The rotor of a small motor turns on this part at up to 5,000 rpm and gives out as much as 70 mNm. Measured rearward from the mounting face, bronze bushes of 3.0 mm bore and 5 mm length are centred at 0.8 and 49.2 mm, an iron stack of 3.1 mm bore lies from 11 to 31 mm, a commutator of 3.01 mm bore from 36.75 to 44.5 mm, and spacers of 3.00 mm bore at 3.75 to 5.25 and 44.75 to 46.25 mm; in front 12.5 mm must stand out for a 3 mm pinion, and at the rear the housing ends at 52.5 mm. The pinion loads it with 20 N sideways at -6.25 mm and 5 N lengthwise, and the yearly need is 300,000.

Soft bronze bushes want a hard, smooth journal, so I take 420 stainless, hardened through and ground. Bending at the front bush is 20 N x 7.05 mm / 2.62 mm³ = 54 MPa, so strength isn't the issue.

Every seat must grip its part and let the others pass. The journals are 2.99 mm and run free in the bushes. The seats for commutator and spacers are 3.02 mm. The stack sits on a straight knurl of 3.15 mm, 0.05 mm over its bore, which carries the torque.

A shoulder of 3.7 mm, 0.6 mm long, stops the stack at 11 mm. Upsetting it from wire saves turning the whole length down from thicker bar. Stack and commutator go on from the rear.

The shaft is 64.7 mm long and ends 0.3 mm inside the housing. Its front end is rounded by 0.9 mm, which leads the pinion on.

The part in CadQuery (millimetres):

```python
"""Shaft."""

import cadquery as cq

BODY_L = 50
BOSS_H = 2.5
BEARING_L = 5
BEARING_AT = 0.8
WASHER_T = 0.3
END_PLAY = 0.3  # set by picking the washers in steps of 0.1
SHAFT_D, SHAFT_OUT, SHAFT_NOSE = 3, 12.5, 0.9
JOURNAL_D = SHAFT_D - 0.01  # 3 f6
KNURL_D = 3.15
KNURL_LEAD = 0.6
SEAT_D = SHAFT_D + 0.02  # for the commutator and both spacers
SHOULDER_D, SHOULDER_L = 3.7, 0.6  # the stack stops on it, and all else on the stack
SHAFT_END = BODY_L + BOSS_H - 0.3
STACK_AT = 11
SHEETS = 40
SHEET_T = 0.5
STACK_L = SHEETS * SHEET_T
THRUST_AT = BEARING_AT + BEARING_L / 2 + END_PLAY / 2
SPACER_AT = THRUST_AT + WASHER_T

journal, seat, shoulder, knurl = JOURNAL_D / 2, SEAT_D / 2, SHOULDER_D / 2, KNURL_D / 2
shaft = (
    cq.Workplane("XZ")
    .moveTo(0, -SHAFT_OUT)
    .lineTo(journal - SHAFT_NOSE, -SHAFT_OUT)
    .tangentArcPoint((journal, -SHAFT_OUT + SHAFT_NOSE), relative=False)
    .lineTo(journal, SPACER_AT - 0.2)
    .lineTo(seat, SPACER_AT)
    .lineTo(seat, STACK_AT - SHOULDER_L)
    .lineTo(shoulder, STACK_AT - SHOULDER_L)
    .lineTo(shoulder, STACK_AT)
    .lineTo(knurl, STACK_AT)
    .lineTo(knurl, STACK_AT + STACK_L)
    .lineTo(seat, STACK_AT + STACK_L + KNURL_LEAD)
    .lineTo(seat, BODY_L - SPACER_AT)
    .lineTo(journal, BODY_L - SPACER_AT + 0.2)
    .lineTo(journal, SHAFT_END - 0.4)
    .lineTo(journal - 0.3, SHAFT_END)
    .lineTo(0, SHAFT_END)
    .close()
    .revolve(360, (0, 0, 0), (0, 1, 0))
)

result = shaft
```
